When a lift fails in a gym cage, the barbell lands on two steel safety beams, and this cushion lies on top of each one to protect the bar and soften the blow. The beam is a tube 45 mm wide with 5 mm corner radii and 883 mm long between its end plates; measured from the rear one, a gusset takes up the first 40 mm of the top. The bar's 28 to 29 mm shaft crosses the beam at any point and may strike with an estimated 12 kN, and the cushion must not shift sideways or roll off. Indoor use, 1,200 pieces a year.

Rubber takes the blow without marking the bar. I make the strip a channel, 53.5 mm wide and 20 mm high: 10 mm of rubber lies on top, and skirts 10 mm deep and 4.25 mm thick grip the tube's sides. A flat strip would rely on glue alone against a sideways push. Here the skirts carry that push and the glue keeps the strip down.

The inside follows the tube's 5 mm corners, so the rubber is backed by steel over the tube's whole width. The upper edges are rounded to 8 mm.

One section runs the full length, so the strip can be extruded and simply cut off. It is 830 mm long and starts 46 mm from the rear end plate, which leaves 6 mm for the weld at the gusset's foot and 7 mm at the front for the end plate's weld. An 800 mm strip centred on the tube would be wrong at both ends: a 29 mm shaft would fit into the bare 41.5 mm at the front and strike steel there, and the 1.5 mm left at the gusset would be too little for its weld.

The gusset slopes up at 45°, so this straight strip can't cover it, and a bar that lands there strikes bare steel. I ask the gusset's designer for a rubber pad 10 mm thick, 45 mm wide and 44 mm long, glued to the middle of the 56.6 mm slope. That leaves 6 mm for the weld at each end, and a gap of under 4 mm between pad and strip, too narrow for the shaft to reach steel. Until the gusset has that pad, the beam isn't cushioned over its whole length. How much the strip softens a 12 kN blow has to be tested.

CAD program (FreeCAD, mm):

```python
"""Beam strip. The origin is at its mid-length on the tube's top face, 461 mm from the rear end plate; x runs along the beam, z up."""

import FreeCAD as App
import Part
from FreeCAD import Vector

TUBE_R = 5
SMALL_W, SMALL_H = 45, 75                         # width and height of the beam's tube
RUBBER_L, RUBBER_W, RUBBER_H, RUBBER_T, RUBBER_R = 830, 53.5, 20, 10, 8


def edges_along_x(shape):
    return [e for e in shape.Edges if e.BoundBox.XLength > RUBBER_L / 2]


# The beam's tube, which shapes the inside of the strip; the strip is glued to it
tube = Part.makeBox(RUBBER_L, SMALL_W, SMALL_H, Vector(-RUBBER_L / 2, -SMALL_W / 2, -SMALL_H))
tube = tube.makeFillet(TUBE_R, edges_along_x(tube))

strip = Part.makeBox(RUBBER_L, RUBBER_W, RUBBER_H, Vector(-RUBBER_L / 2, -RUBBER_W / 2, RUBBER_T - RUBBER_H))
top_edges = [e for e in edges_along_x(strip) if e.CenterOfMass.z > RUBBER_T - RUBBER_H / 2]
strip = strip.makeFillet(RUBBER_R, top_edges).cut(tube)

result = strip
Part.show(result)
```
